A palletizing robot's cables rise in a flexible conduit through the hollow reducer in its foot and twist by up to 185° either way; this piece keeps them off metal edges. Heights are from the top of the base's deck. Above it stands the reducer's fixed tube, 111 mm in bore up to 221 mm, with a recess at its foot 123 mm across and 4 mm deep. The deck below is 28 mm thick and has a rough cast hole of 115 mm. The cables need at least 100 mm of clear bore, and the piece must stay put without screws once the reducer is on the deck. It runs dry at 0 to 55 °C; 400 are needed a year.

The conduit will rub here for years, so I want a slippery material that needs no grease: acetal, turned and bored from tube, from both ends. At this volume a mould for a 255 mm sleeve would not pay.

The outside is 110.7 mm, which slides into the 111 mm tube. A bore of 105 mm leaves a wall of 2.85 mm, enough for a liner that the tube supports. A lip 121.7 mm across and 3.8 mm thick lies in the 4 mm recess. The deck's 115 mm hole is smaller than the lip, so the deck traps it with 0.2 mm of play. The upper end is free to grow with heat, though near 55 °C the sleeve grips the tube lightly.

A skirt runs 31 mm down, 3 mm past the deck, and covers the rough cast edge. The top stands 3 mm above the tube for the same reason. Both mouths are bevelled 1.5 mm inside, so that no sharp corner meets the conduit.

The model, in build123d:

```python
"""A1 cable sleeve."""

from collections import namedtuple
from functools import cache
from build123d import *

WRIST_DROP = 250
Reducer = namedtuple("Reducer", "flange_d body_d height seat flange_t case_pcd case_n case_m carrier_d carrier_pcd carrier_m carrier_angles tube_d ratio kg")
EVERY_30 = tuple(range(0, 360, 30))
REDUCER = {  # two-stage cycloidal units; A1 and A6 are hollow
    "A1": Reducer(520, 440, 125, 48, 22, 484, 20, 12, 380, 320, 16, EVERY_30, 120, 56, 118),
    "A2": Reducer(410, 345, 135, 54, 22, 380, 24, 12, 295, 256, 16, tuple(q + a for q in range(0, 360, 90) for a in (-18, 0, 18)), 0, 240, 88),
    "A3": Reducer(350, 290, 120, 44, 22, 322, 16, 12, 250, 196, 16, tuple(22.5 * k for k in range(16)), 0, 220, 56),
    "A5": Reducer(240, 196, 90, 34, 14, 219, 12, 8, 170, 148, 10, tuple(q + a for q in range(0, 360, 90) for a in (-17, 0, 17)), 0, 156, 18),
    "A6": Reducer(316, 268, 70, 30, 14, 294, 12, 8, 230, 128, 10, tuple(range(15, 360, 30)), 75, 28, 27),
}
FLAT_D = 22
DECK_UNDER = 177
A1_FACE = 205
TUB_FLOOR = 412
POT_TOP = -88
FLANGE_T = 25
A6_FACE = FLANGE_T - WRIST_DROP
UNION_LIFT = 16


def outline(corners):
    """A polygon; a third number at a corner is its radius."""
    with BuildSketch() as sketch:
        Polygon(*[c[:2] for c in corners], align=None)
        for radius in sorted({c[2] for c in corners if len(c) > 2}):
            fillet([sketch.vertices().sort_by_distance(c[:2])[0] for c in corners if c[2:] == (radius,)], radius)
    return sketch.sketch


def half_section(corners):
    """The (r, z) outline of a piece that is round about z."""
    return Plane.XZ * outline(corners)


def turned(corners, place=Location()):
    with BuildPart() as part:
        revolve(half_section(corners), Axis.Z)
    return place * part.part


@cache
def drill_shape(d, depth, m, thread, lead):
    mouth = [(m / 2, lead), (m / 2, -thread), (d / 2, -thread)] if m else [(d / 2, lead)]
    return turned([(0, lead), *mouth, (d / 2, -depth), (0, -depth - 0.3 * d)])


def cast_flats(holes):
    """Where a nut or a screw's head bears on a curved skin, the pattern is flattened."""
    flat = turned([(0, 0), (FLAT_D / 2, 0), (FLAT_D / 2 + 6, 1.6), (0, 1.6)])
    return [h.place * flat for group in holes.values() for h in group if h.flat]


def drill(holes):
    """Cuts named groups of holes in the piece that is being built."""
    for flat in cast_flats(holes):
        add(flat, mode=Mode.SUBTRACT)
    add([h.place * drill_shape(h.d, h.depth, h.m, h.thread, h.lead) for group in holes.values() for h in group], mode=Mode.SUBTRACT)


TUBE_TOP = {"A1": TUB_FLOOR + 14 - A1_FACE, "A6": POT_TOP + UNION_LIFT - A6_FACE}
SLEEVE_WALL, SLEEVE_LIP, SLEEVE_SKIRT = 3, 4, A1_FACE - DECK_UNDER + 3


def sleeve_bore(r):
    return r.tube_d - 15


def sleeve_profile(axis):
    """That of A1 has a skirt, which lines the hole in the base's deck."""
    bore, top, low = sleeve_bore(REDUCER[axis]) / 2, TUBE_TOP[axis] + 3, -SLEEVE_SKIRT * (axis == "A1")
    outside = bore + SLEEVE_WALL - 0.15
    skirt = [(outside - 0.5, low), (outside, low + 0.5), (outside, 0)] * bool(low)
    lip = [(outside + 5.5, 0), (outside + 5.5, SLEEVE_LIP - 0.2), (outside, SLEEVE_LIP - 0.2)]
    return [(bore + 1.5, low), *skirt, *lip, (outside, top - 0.5), (outside - 0.5, top), (bore + 1.5, top), (bore, top - 1.5), (bore, low + 2)]


profile = sleeve_profile("A1")
holes = None

with BuildPart() as part:
    revolve(half_section(profile), Axis.Z)
    if holes:
        drill(holes)

result = part.part
```
